Design the winding for one tooth of a 36-tooth drone motor. Measure heights from the stack's underside and radii from the motor's axis.

- Tooth: 2.7 mm wide, 10.15 mm high, plus 0.15 mm of insulation all round
- Free length along the tooth: radius 30.5 to 39.3 mm, less 0.15 mm of insulation at each end; neighbouring teeth every 10°
- Slot opening 1.4 mm at its narrowest
- Fixed metal 5.2 mm below the stack; turning metal 3.9 mm above it
- Four coils in series must give 120 turns
- Steady current 3.0 A rms per coil, cooled by propeller air
- Both ends must leave at the tooth's root, on the underside, for links to other teeth
- 54,000 a year

A quarter of 120 turns is 30 per tooth. They are laid as 15 turns out along the tooth and 15 back, which brings both ends to the root, where they point down past the stack.

The conductor is one enamelled copper wire of 0.5 mm. Wound by hand, it slips through the 1.4 mm opening, and 15 turns side by side take 8.4 mm of the 8.5 mm between the insulated ends. Current density is 3.0 / 0.196 = 15 A/mm², which is high and depends on the propeller's air.

Thicker wire has little room: at the root, neighbouring coils already pass within about 0.2 mm. The wire rounds the tooth's ends in half circles and stands about 2.4 mm above the stack, well inside the 3.9 mm available. Varnish then bonds the turns.

CAD program (build123d, mm):

```python
"""Coil. z = 0 is the underside of the stack; both tails point down at the tooth's root."""

from math import hypot, pi, sin
from build123d import *

SHEET, LAMINATIONS = 0.35, 29  # a sheet more or less sets the stack to 10 within 0.2
STACK = SHEET * LAMINATIONS
YOKE_D = 61
TOOTH_W = 2.7
SHOE_X = 39.3
CORE_COAT = 0.15  # thickness of the green epoxy
WIRE_D, LAYER_TURNS = 0.5, 15
COIL_INSET = 0.45
COIL_FROM, COIL_TO = YOKE_D / 2 + COIL_INSET, SHOE_X - COIL_INSET
LAYER_STEP, COIL_SWELL = 0.53, 0.15
COIL_SINK, TAIL = 0.4, 1.2
FIRST_LAYER_R = hypot(TOOTH_W / 2 + CORE_COAT, COIL_SINK + CORE_COAT) + WIRE_D / 2  # drawn tight over the coated corners


def coil_legs():
    """Where the wire runs through the two slots, in winding order: (along the tooth, across it). The second layer ends short of the first tail."""
    count = 2 * LAYER_TURNS
    shares = [k / (count - 1) for k in range(count)]
    out = [(COIL_FROM + (COIL_TO - COIL_FROM) * share, FIRST_LAYER_R * (-1) ** k) for k, share in enumerate(shares)]
    back = [(COIL_TO + (out[1][0] - COIL_TO) * share, (FIRST_LAYER_R + LAYER_STEP + COIL_SWELL * sin(pi * share)) * (-1) ** k) for k, share in enumerate(shares)]
    return out + back


legs = coil_legs()
with BuildPart() as coil:
    with BuildLine() as wire:
        for k, leg in enumerate(legs):
            low, high = -TAIL if k in (0, len(legs) - 1) else COIL_SINK, STACK - COIL_SINK
            z_in, z_out, way = (low, high, 1) if k % 2 == 0 else (high, low, -1)
            Line((*leg, z_in), (*leg, z_out))
            if k < len(legs) - 1:
                TangentArc((*leg, z_out), (*legs[k + 1], z_out), tangent=(0, 0, way))
    with BuildSketch(Plane.XY.offset(-TAIL)):
        with Locations(legs[0]):
            Circle(WIRE_D / 2)
    sweep(path=wire.wire())

result = coil.part
```
